- Carries the end turns of twelve coils on one end of a stator core. The same piece serves both ends: 120,000 a year.
- Datum: core end face and motor axis. Twelve teeth, 5.8 mm wide, run from 22.4 to 32.85 mm radius. The bore is 42.4 mm and must stay clear for a winding needle and a mandrel.
- Core holes of 2 mm lie at 34.4 mm radius, at 15° and 165°.
- Slot films 0.2 mm thick stand 2.3 mm out of the core and need an end stop.
- Coil ends rise to 5.4 mm at the bore side and 7.0 mm at the outside.
- Twelve 1 mm pins with knurled feet stand behind the teeth at 33.7 mm radius.
- A circuit board rests 7.4 mm above the core, with 2 mm holes at 34.2 mm radius, at 24° and 156°.
- Room: 73 mm diameter. Winding runs at about 106 °C.

Twelve separate end pieces would each need placing, so one ring covers all the teeth. It is moulded in PBT-GF30, which stays stiff at winding temperature and insulates.

A 2.3 mm plate repeats the core's slots and receives the film ends. Above it a bed crosses each tooth at 3 mm height, slightly wider than the tooth, and stops the films. Its edges are rounded to 0.6 mm for the wire.

The turns lie between a 5.6 mm high shoe at the bore and a 7.4 mm outer wall, each just higher than the coil beside it. The wall's top is also the board's seat.

Behind each tooth a 3.2 mm wire slot leads to a blind hole, 2.8 mm deep, for the terminal. Two 1.85 mm pegs enter the core. Two 1.8 mm pegs guide the board and, being unevenly spaced, let it sit at one angle only.

The model, in CadQuery:

```python
"""Tooth insulator. One ring for an end of the stack: a bed on each tooth, between a shoe and the outer wall, which carries the terminals."""

from math import cos, radians, sin, tan
import cadquery as cq

SLOTS = 12
STATOR_BORE = 42.4
TOOTH_W, TOOTH_TIP, TOOTH_ROOT, SLOT_OPENING = 5.8, 22.4, 32.85, 2.4
HALF_SLOT = 180 / SLOTS
PEG_R, PEG_HOLE, PEG_ANGLES = 34.4, 2, (15, 165, 285)  # the core's three holes, which line up its sheets; only the first two take this ring's pegs
FILM = 0.2
LINER_OUT = 2.3
LINED_TIP, LINED_ROOT, LINED_W = TOOTH_TIP + FILM, TOOTH_ROOT - FILM, TOOTH_W + 2 * FILM
INSULATOR_D, INSULATOR_BORE, INSULATOR_DRAFT = 70.8, STATOR_BORE + 0.6, 0.6
BED_H, BED_R, SHOE_H, SHOE_W, INSULATOR_H = 3, 0.6, 5.6, 9, 7.4
TERMINAL_R = 33.7
TERMINAL_D = 1
TERMINAL_IN = 2.8
WIRE_SLOT_W = 3.2
WIRE_SLOT_H = 4
TERMINAL_SEAT_D = TERMINAL_D - 0.01
GUIDE_R, GUIDE_D, GUIDE_H, GUIDE_ANGLES = 34.2, 1.8, 3.2, (24, 156)  # two guide pegs, so that the board fits at one angle


def polar(r, angle):
    return r * cos(radians(angle)), r * sin(radians(angle))


def turned(point, angle):
    c, s = polar(1, angle)
    return point[0] * c - point[1] * s, point[0] * s + point[1] * c


def lean(height, angle):
    return height * tan(radians(angle))


def over_corners(flats):
    """Diameter over the corners of a polygon with a side for each slot, from its width over flats."""
    return flats / cos(radians(HALF_SLOT))


def polygon(points):
    """Outline through (x, y), or (x, y, fillet)."""
    outline = cq.Sketch().polygon([p[:2] for p in [*points, points[0]]])
    for p in points:
        if len(p) > 2:
            outline = outline.reset().vertices(cq.selectors.NearestToPointSelector((p[0], p[1], 0))).fillet(p[2])
    return outline.reset()


GUIDES = [polar(GUIDE_R, a) for a in GUIDE_ANGLES]


def beside_lane(u, off):
    """How far from its tooth's middle, at u along the tooth, a point lies that is so far off the slot's middle."""
    return lean(u, HALF_SLOT) - off / cos(radians(HALF_SLOT))


def slot_corners(inset=0):
    """Lip, tip, root and floor of the slot that lies on +x, on its lower side, so far clear of the iron."""
    tip, root, flank = TOOTH_TIP + inset, TOOTH_ROOT - inset, TOOTH_W / 2 + inset
    return [turned(p, -HALF_SLOT) for p in ((tip, beside_lane(tip, SLOT_OPENING / 2)), (tip, flank), (root, flank), (root, beside_lane(root, 0)))]


def slot_points():
    """A slot with its opening, which runs on into the bore."""
    lip, tip, root, floor = slot_corners()
    lower = [(STATOR_BORE / 2 - 1.5, -SLOT_OPENING / 2), (*lip, 0.3), (*tip, 2 * FILM), (*root, 2 * FILM)]
    return [*lower, (*floor, 2 * FILM), *[(p[0], -p[1], *p[2:]) for p in reversed(lower)]]


# The plate has the stack's slots, for the liners' ends
slot = cq.Workplane("XY").placeSketch(polygon(slot_points())).extrude(LINER_OUT)
slots = cq.Workplane("XY").polarArray(0, 0, 360, SLOTS).eachpoint(lambda loc: slot.val().moved(loc))
insulator = (
    cq.Workplane("XY")
    .circle(INSULATOR_D / 2)
    .polygon(SLOTS, over_corners(INSULATOR_BORE))
    .extrude(LINER_OUT)
    .cut(slots)
)

# The wall's inside is widest at the top, so it is drawn from there and turned over
wall_h = INSULATOR_H - LINER_OUT
wall_draft = lean(wall_h, INSULATOR_DRAFT)
wall_inside = (
    cq.Workplane("XY")
    .polygon(SLOTS, over_corners(2 * (LINED_ROOT + wall_draft)))
    .extrude(wall_h, taper=INSULATOR_DRAFT)
    .rotate((0, 0, 0), (1, 0, 0), 180)
    .translate((0, 0, wall_h))
)
wall = (
    cq.Workplane(obj=cq.Solid.makeCone(INSULATOR_D / 2, INSULATOR_D / 2 - wall_draft, wall_h))
    .cut(wall_inside)
    .translate((0, 0, LINER_OUT))
)

shoe = (
    cq.Workplane("XY", origin=((INSULATOR_BORE / 2 + LINED_TIP) / 2, 0, LINER_OUT))
    .rect(LINED_TIP - INSULATOR_BORE / 2, SHOE_W)
    .extrude(SHOE_H - LINER_OUT, taper=INSULATOR_DRAFT)
)
bed = (
    cq.Workplane("XY", origin=(TOOTH_TIP - 0.3, 0, LINER_OUT))
    .box(TOOTH_ROOT - TOOTH_TIP + 0.6, LINED_W, BED_H - LINER_OUT, centered=(False, True, False))
    .edges("|X and >Z")
    .fillet(BED_R)
)
tooth = shoe.union(bed)
teeth = cq.Workplane("XY").polarArray(0, HALF_SLOT, 360, SLOTS).eachpoint(lambda loc: tooth.val().moved(loc))
insulator = insulator.union(wall).union(teeth)

# A wire slot and a terminal's hole behind each tooth
wire_slots = (
    cq.Workplane("XY", origin=(0, 0, WIRE_SLOT_H))
    .polarArray(TERMINAL_R, HALF_SLOT, 360, SLOTS)
    .rect(5, WIRE_SLOT_W)
    .extrude(INSULATOR_H, taper=-1)
)
terminal_holes = (
    cq.Workplane("XY", origin=(0, 0, WIRE_SLOT_H - TERMINAL_IN))
    .polarArray(TERMINAL_R, HALF_SLOT, 360, SLOTS)
    .circle(TERMINAL_SEAT_D / 2)
    .extrude(TERMINAL_IN)
)
insulator = insulator.cut(wire_slots).cut(terminal_holes)

# Pegs for the stack below, and for the board above
stack_pegs = [polar(PEG_R, a) for a in PEG_ANGLES[:2]]
for places, way, base, d, height in ((stack_pegs, 180, 0, PEG_HOLE - 0.15, 2), (GUIDES, 0, INSULATOR_H, GUIDE_D, GUIDE_H)):
    peg = (
        cq.Workplane("XZ")
        .polyline([(0, 0), (d / 2, 0), (d / 2 - 0.03, height - 0.8), (d / 2 - 0.35, height), (0, height)])
        .close()
        .revolve(360, (0, 0, 0), (0, 1, 0))
        .rotate((0, 0, 0), (1, 0, 0), way)
    )
    for x, y in places:
        insulator = insulator.union(peg.translate((x, y, base)))

result = insulator
```
